- Two of these hold an air duct above a cabinet's floor, one near each end.
- The duct's flat underside is 141.8 mm above the floor and 760 mm wide. Its side walls stand 360 mm either side of its axis.
- The duct is slid in lengthwise over both supports, then held by two M6 bolts at each. They come down from inside the duct, 280 mm either side of the axis and 525 mm from the cabinet's middle. The space below cannot be reached by then.
- A frame rail begins 568.5 mm from the cabinet's middle.
- Load: heater trays 97 kg, fan 31 kg and duct about 45 kg. The support at the heater end takes some 60 %: 0.6 x 173 x 9.81 = 1,020 N.
- The air inside is about 123 °C at the outlet end.
- 400 a year.

A channel on its side does this job with two folds: the lower flange is welded to the floor, the upper one carries the duct, and the web sets the height of 141.8 mm. It is laser cut and folded from 3 mm S235 and powder coated with the cabinet.

- **Length 740 mm.** It reaches 10 mm past the duct's side walls, so their weight goes straight down into the channel and does not bend the duct's thin floor.
- **Flanges 40 mm wide.** The bolts pass through the middle of the upper one.
- **Captive nuts.** Two 8.7 mm holes take self-clinching M6 nuts from below. Nobody has to hold a nut under the duct, and the top stays flush for the duct to slide over.
- **Four 90 mm holes in the web.** They take out 0.6 kg. The steel left between them is (740 - 360) x 3 = 1,140 mm², and 1,020 / 1,140 = 0.9 MPa in plain compression. Bending counts for more, as the duct rests on a flange to one side of the web. Take the load at the middle of the flange, 18.5 mm from the middle of the web, and only the 70 mm of web outside the last hole at each end, under the side walls: 1,020 x 18.5 / (2 x 70 x 3² / 6) = 90 MPa. S235 yields at 235 MPa.

CAD program (CadQuery, mm):

```python
"""Duct bearer, drawn lying down: y is its height, with the upper flange at +y.

The origin is the middle of the web's outer face; the flanges point to -z.
"""

import cadquery as cq

THIN = 1.2
STOUT = 2
THICK = 3
CLINCH = {5: (8.7, 2, 6.4), 6: (11, 4, 8.7), 8: (12.7, 5.5, 10.5)}  # body across, body high, hole
HEIGHT = 1070
FLOOR_V = STOUT - HEIGHT / 2
DUCT_H = 780
BEARER_L, BEARER_FLANGE, DUCT_BOLT_PITCH = 740, 40, 560

BEARER_H = -DUCT_H / 2 - THIN - FLOOR_V

# each inside radius is one thickness
inside = (
    cq.Workplane("XY", origin=(0, 0, -BEARER_FLANGE))
    .box(BEARER_L, BEARER_H - 2 * THICK, BEARER_FLANGE - THICK, centered=(True, True, False))
    .edges("|X and >Z")
    .fillet(THICK)
)
piece = (
    cq.Workplane("XY", origin=(0, 0, -BEARER_FLANGE))
    .box(BEARER_L, BEARER_H, BEARER_FLANGE, centered=(True, True, False))
    .edges("|X and >Z")
    .fillet(2 * THICK)
    .cut(inside)
)

piece = piece.faces(">Z").workplane(origin=(0, 0, 0)).rarray(170, 1, 4, 1).hole(2 * 45)
piece = (
    piece.faces(">Y")
    .workplane(origin=(0, 0, -BEARER_FLANGE / 2))
    .rarray(DUCT_BOLT_PITCH, 1, 2, 1)
    .hole(CLINCH[6][2], 10)
)

result = piece
```
